In a confocal detector, a lens focuses fluorescence onto a small hole that rejects out-of-focus glow. One part has to carry the hole and keep the lens seated.

Requirements, with lengths measured from where the part touches the lens:
- Lens: 12.5 mm in diameter, 25 mm focal length; its clear 11 mm middle must stay free. The focus lies about 21 mm behind the contact.
- Hole: 0.5 mm, on the lens's axis, without clipping the cone of light.
- It slides into a 12.6 mm bore that also holds the lens.
- The detector's flat face closes the bore at 23.1 mm. An O-ring of 2 mm section goes between and should be squeezed by about a quarter.
- No reflections inside.
- Each scanner has four channels: 1,000 parts a year.

The hole must sit on the lens's axis, so tube and pinhole are turned in one piece and one clamping. A separate foil would need centring a thousand times a year. The material is 6061-T6, anodised black inside and out.

The outside is 12.5 mm, a sliding fit in the bore. An 11 mm drill goes 17.7 mm deep and leaves a 0.75 mm rim that presses on the lens outside its clear middle. The drill's own 118° point forms the cone at the bottom, ending 20.9 mm from the lens, at the focus. From there the 0.5 mm hole runs 0.75 mm to the end face. Light spreads by 0.75 × 5.5/25 = 0.17 mm from the axis over that length, inside the hole's 0.25 mm radius.

At 21.6 mm overall the tube leaves 1.5 mm for the 2 mm O-ring. That squeeze pushes tube and lens home.

CAD program (build123d, mm):

```python
"""Pinhole tube. It presses the lens home and holds the pinhole in its focus."""

from math import radians, tan
from build123d import *

LENS_D = 12.5
APERTURE = 11
TUBE_L, TUBE_BORE_L, PINHOLE = 21.6, 17.7, 0.5


def turned(*points):
    """A body of revolution from its half section, as (radius, z)."""
    with BuildPart() as body:
        with BuildSketch(Plane.XZ):
            with BuildLine():
                Polyline(*points, close=True)
            make_face()
        revolve()
    return body.part


tip = TUBE_BORE_L + (APERTURE - PINHOLE) / 2 / tan(radians(59))

result = turned((APERTURE / 2, 0), (LENS_D / 2, 0), (LENS_D / 2, TUBE_L), (PINHOLE / 2, TUBE_L), (PINHOLE / 2, tip), (APERTURE / 2, TUBE_BORE_L))
```
